The drawer for a robot's 15 kg battery slides out to the rear, and a fitter pulls it by hand. Lengths count rearward from the tub's middle, heights from the face of the rails that the drawer slides on. The pack is 440 x 220 mm, centred at 15; it stands on two runners with a hollow between them, 120 mm wide and 3 mm deep, and takes M6 screws on a 380 x 160 mm pattern. The rails support from 98 mm off centre outward and guide at 113 mm. At the rear the drawer is screwed to a hatch whose inner face is at 292, by M4 screws 80 mm each side of centre, 45 high. In front, a fixed bracket stands at -238 and a socket overhangs from 45 up. A stop hook hangs below on M5 screws at -10 and 14, 13 mm off centre. It is drawn 330 mm out with the pack on, which puts the pack's middle 115 mm past the end of the rails' face, at 230. Two fixed keepers, 1 mm above the pack and 10 mm over its long edges, run back to 232 and hold its front end down; 200 a year.

One sheet of 3 mm 5052, laser cut and bent up at both ends, does the whole job. It is 224 mm wide, which leaves 1 mm to each guide and 14 mm of bearing on each rail. The pack's runners reach over the rails, so its weight hardly bends the floor. With the drawer out, the stiff pack, screwed down at four points, carries the overhang itself, with its front 107 mm still under the keepers. Without them the drawer would tip out.

Two windows, 130 mm wide, take 0.33 kg out of the floor where almost nothing bears. Between them a solid bridge, 110 mm long, holds the stop's clinch nuts. Their heads are 2 mm high and disappear in the pack's hollow.

The front lip is 35 mm high, under the socket, and stands 6 mm clear of the bracket. The nose is 4 mm narrower on each side and reaches full width 34 mm back, so it finds the guides.

The rear lip lies flat on the hatch, which holds the drawer at home. It has two M4 clinch nuts and a 100 x 26 mm slot for the hand. As cut, the edges of the slot and the lip's top edge would be sharp to the fingers that pull, so they are broken by 0.3 mm on both faces while the blank is still flat. The model draws them square.

CAD program (CadQuery, mm):

```python
"""Battery tray. Heights count from the ground here; the face of the rails is at 190."""

import cadquery as cq

CLEAR = {2: 2.4, 2.5: 2.9, 3: 3.4, 4: 4.5, 5: 5.5, 6: 6.6, 8: 9, 12: 12.3, 16: 16.3, 22: 22.3}
CLINCH = {4: (5.4, 7.9, 2), 5: (6.4, 8.7, 2), 6: (8.7, 11, 4)}  # hole, body, height
FOAM_GAP = 2
TUB_X = 290
PAN_T = 3
LEDGE_Z = 190
TRAY_W, TRAY_T, TRAY_FRONT, TRAY_LIP_Z, TRAY_SCREWS = 224, 3, -232, 262, [(-80, 235), (80, 235)]
TRAY_GRIP_Z, TRAY_TAPER, TRAY_WINDOWS = 225, (10, 34, 4), [(-135, 130, 130), (135, 190, 130)]  # the taper's start, end and depth; each window's middle and sizes
TRAY_TRAVEL = 330
DOG_FOOT = (73, 5)
DOG_HOLES = (24, 26)
DOG_PAD = (10, 6)
BATTERY_X = 15
BATTERY_FEET = (380, 160)
BEND_RADIUS = 1.5 * TRAY_T
HATCH_X = TUB_X + FOAM_GAP
DOG_X = TUB_X - PAN_T - TRAY_TRAVEL - DOG_PAD[1]  # under the tray, at the hook's face
DOG_NUTS_X = DOG_X + DOG_FOOT[0] - 10 - DOG_HOLES[0] / 2

# Bent sheet: front grip, floor and rear lip
tray = (
    cq.Workplane("XZ", origin=(0, TRAY_W / 2, 0))
    .polyline([
        (TRAY_FRONT, TRAY_GRIP_Z),
        (TRAY_FRONT, LEDGE_Z),
        (HATCH_X, LEDGE_Z),
        (HATCH_X, TRAY_LIP_Z),
        (HATCH_X - TRAY_T, TRAY_LIP_Z),
        (HATCH_X - TRAY_T, LEDGE_Z + TRAY_T),
        (TRAY_FRONT + TRAY_T, LEDGE_Z + TRAY_T),
        (TRAY_FRONT + TRAY_T, TRAY_GRIP_Z),
    ])
    .close()
    .extrude(TRAY_W)
    .edges("|Y and >>Z[1]").fillet(BEND_RADIUS)
    .edges("|Y and <Z").fillet(BEND_RADIUS + TRAY_T)
)

# the nose is narrower, and finds the guides
start, end, depth = TRAY_TAPER
nose = (
    cq.Workplane("XY")
    .polyline([(TRAY_FRONT + x, TRAY_W / 2 - y) for x, y in [(0, 0), (0, depth), (start, depth), (end, 0)]])
    .close()
    .extrude(TRAY_GRIP_Z)
)
tray = tray.cut(nose).cut(nose.mirror("XZ"))

for x, length, width in TRAY_WINDOWS:
    window = (
        cq.Workplane("XY", origin=(x, 0, LEDGE_Z))
        .box(length, width, TRAY_T, centered=(True, True, False))
        .edges("|Z").fillet(10)
    )
    tray = tray.cut(window)

battery_screws = (
    cq.Workplane("XY", origin=(BATTERY_X, 0, LEDGE_Z))
    .rarray(*BATTERY_FEET, 2, 2)
    .circle(CLEAR[6] / 2)
    .extrude(TRAY_T)
)
dog_nuts = (
    cq.Workplane("XY", origin=(DOG_NUTS_X, 0, LEDGE_Z))
    .rarray(*DOG_HOLES, 2, 2)
    .circle(CLINCH[5][0] / 2)
    .extrude(TRAY_T)
)
tray_screws = (
    cq.Workplane("YZ", origin=(HATCH_X - TRAY_T, 0, 0))
    .pushPoints(TRAY_SCREWS)
    .circle(CLINCH[4][0] / 2)
    .extrude(TRAY_T)
)
# hand hold; its edges and the lip's top edge are broken by 0.3 on both faces, and drawn square
hand_hold = (
    cq.Workplane("YZ", origin=(HATCH_X - TRAY_T, 0, TRAY_SCREWS[0][1]))
    .slot2D(100, 26)
    .extrude(TRAY_T)
)

result = tray.cut(battery_screws).cut(dog_nuts).cut(tray_screws).cut(hand_hold)
```
